A show figure speaks and sees through an opening in its chest, and this piece closes that opening; the datum is the middle of its lower edge, 5 mm behind the chest's front surface there. The opening is 187 mm wide and 85 high with slanting upper corners and a lower edge that rises 12.5 mm from x = ±46 to x = ±88, and the chest around it curves back 22 mm from the middle to 96 mm out. A flat board 3 mm thick lies 32 mm behind the datum, with 3.3 mm holes at x = ±22 (9 and 78 up) and x = ±72 (18 up), reached from behind. It holds two 50 mm loudspeakers with bright aluminium cones at x = ±53, 52 up, and a camera whose 9 mm lens ends 3 mm behind the datum at x = 0, 69 up, and needs a clear window at least 8 × 6 mm. Guests should see neither; 60 a year.

Sound wants open area, but the eye must be stopped. A honeycomb serves the sound, but can't hide a bright cone by itself: cells 12.4 mm from point to point and 7 high, at a pitch of 11 × 8.6, leave the patterned field about three quarters open. The webs are 1.6 mm between rows and 1.1 on the slants.

I place the pattern so that one cell is centred on the lens. The camera then looks through a whole cell, and no special hole gives it away.

The face is 2.5 mm thick over most of its width and bowed like the chest. Six 7 mm posts run back from it to the flat board and take tapping screws from behind, so no head shows. Cells close to a post stay shut, which ties the post into solid wall.

Curved face, long posts and over a hundred cells would need a costly mould. Sintered PA12 gives them in one piece, dyed black so that the dark depth behind disappears.

The loudspeakers' bright cones wouldn't disappear: from in front, about three quarters of each would show through bare cells. So I have black loudspeaker cloth glued over the back of the face before the grille is fitted; it hides the cones and lets the sound through. The glue goes on the webs alone, or it would clog the weave. The cloth is cut out round the posts, and has a 14 mm hole for the lens, which ends only 0.5 mm behind the face. That clears the 9 mm lens by 2.5 mm all round and leaves its whole cell open.

The part in build123d (millimetres):

```python
"""Grille. Drawn in the figure's place: the origin is on the floor, x runs to the figure's left, y to its back and z up. The brief's datum is at (0, -131, 1283)."""

import math
from build123d import *

CUT, KEEP = Mode.SUBTRACT, Mode.INTERSECT
UP = (0, 0, 1)
BACK = (0, 1, 0)
BOTH = (1, -1)
FAR = 600
PILOT = {2.2: 1.7, 2.9: 2.3}  # for tapping screws in nylon


def along(point, way):
    return Plane(point, z_dir=way).location


def spots(way, *points):
    """Places of screws or holes: the origin is where the head bears, z points out of the work."""
    return [along(p, way) for p in points]


BAFFLE_Y = -99
GRILLE_SCREWS = spots(BACK, *((s * x, BAFFLE_Y + 3, z) for s in BOTH for x, z in ((22, 1292), (72, 1301), (22, 1361))))
GRILLE_EDGE = [(0, 1284), (46, 1284, 60), (93, 1299), (93, 1328, 36), (60, 1365, 50), (0, 1368)]
CELL_W, CELL_H, CELL_WEB, CELL_Z = 11, 8.6, 1.6, 1326  # honeycomb: from column to column, from row to row; its middle cell


def symmetric(half):
    """A whole outline from the corners of its +u half."""
    return [*half, *((-c[0], *c[1:]) for c in half[::-1] if c[0])]


def on(axis, u, v, w):
    return Vector({"x": (w, u, v), "y": (u, w, v), "z": (u, v, w)}[axis])


def outline(axis, at, corners):
    """A sketch square to an axis, from corners (u, v) or (u, v, radius)."""
    points, ends = [on(axis, c[0], c[1], at) for c in corners], []
    for k, corner in enumerate(corners):
        here = points[k]
        if len(corner) < 3:
            ends.append((here,))
            continue
        a, b = (points[k - 1] - here).normalized(), (points[(k + 1) % len(points)] - here).normalized()
        half = math.radians(a.get_angle(b)) / 2
        leg, rise = corner[2] / math.tan(half), corner[2] / math.sin(half) - corner[2]
        ends.append((here + a * leg, here + (a + b).normalized() * rise, here + b * leg))
    edges = []
    for end, after in zip(ends, ends[1:] + ends[:1]):
        if len(end) == 3:
            edges.append(Edge.make_three_point_arc(*end))
        if (after[0] - end[-1]).length > 1e-6:
            edges.append(Edge.make_line(end[-1], after[0]))
    return Face(Wire(edges))


def rectangle(u0, u1, v0, v1, *radius):
    return [(u, v, *radius) for u, v in ((u0, v0), (u1, v0), (u1, v1), (u0, v1))]


def prism(axis, low, high, corners):
    return Solid.extrude(outline(axis, low, corners), on(axis, 0, 0, high - low))


def box(x0, x1, y0, y1, z0, z1):
    return prism("z", z0, z1, rectangle(x0, x1, y0, y1))


def rod(d, start, end):
    along = Vector(end) - Vector(start)
    return Solid.make_cylinder(d / 2, along.length, Plane(start, z_dir=along))


def pad(axis, low, high, corners, mode=Mode.ADD):
    """Extrudes a sketch along an axis."""
    extrude(outline(axis, low, corners), amount=abs(high - low), dir=on(axis, 0, 0, math.copysign(1, high - low)), mode=mode)


def holes(places, d, depth, above=0):
    add(moved_solid(places, rod(d, (0, 0, above), (0, 0, -depth))), mode=CUT)


def moved_solid(places, solid):
    return [solid.moved(p) for p in places]


face = lambda back: Face(Wire([Edge.make_three_point_arc((-96, back - 109, 1270), (0, back - 131, 1270), (96, back - 109, 1270)), Edge.make_line((96, back - 109, 1270), (-96, back - 109, 1270))]))
flat, high = (CELL_W - CELL_WEB) / 2 - 0.7, (CELL_H - CELL_WEB) / 2
cell = [(-flat, -high), (flat, -high), (flat + 2.2, 0), (flat, high), (-flat, high), (-flat - 2.2, 0)]
centres = [(i * CELL_W, CELL_Z + (j + i % 2 / 2) * CELL_H) for i in range(-8, 9) for j in range(-5, 6)]
field = Solid.extrude(Face(outline("y", -140, symmetric(GRILLE_EDGE)).outer_wire().offset_2d(-CELL_WEB)), (0, 40, 0))
posts = [s.position for s in GRILLE_SCREWS]
opened = lambda x, z: field.is_inside((x, -120, z)) and all(math.dist((x, z), (p.X, p.Z)) > 8 for p in posts)
with BuildPart() as grille:
    extrude(face(0), 110, UP)
    extrude(face(2.5), 110, UP, mode=CUT)  # black loudspeaker cloth is glued on here, with a 14 mm hole for the lens
    add(box(-FAR, FAR, -111, 0, 0, 1500) - Solid.extrude(face(0), (0, 0, 110)), mode=CUT)
    pad("y", -150, -90, symmetric(GRILLE_EDGE), KEEP)
    add([rod(7, (p.X, BAFFLE_Y, p.Z), (p.X, -140, p.Z)) - (box(-FAR, FAR, -150, -108, 0, 1500) - Solid.extrude(face(1), (0, 0, 110))) for p in posts])
    holes(GRILLE_SCREWS, PILOT[2.9], 14.5)
    add([prism("y", -140, -100, [(x + u, z + v) for u, v in cell]) & field for x, z in centres if opened(x, z)], mode=CUT)

result = grille.part
```
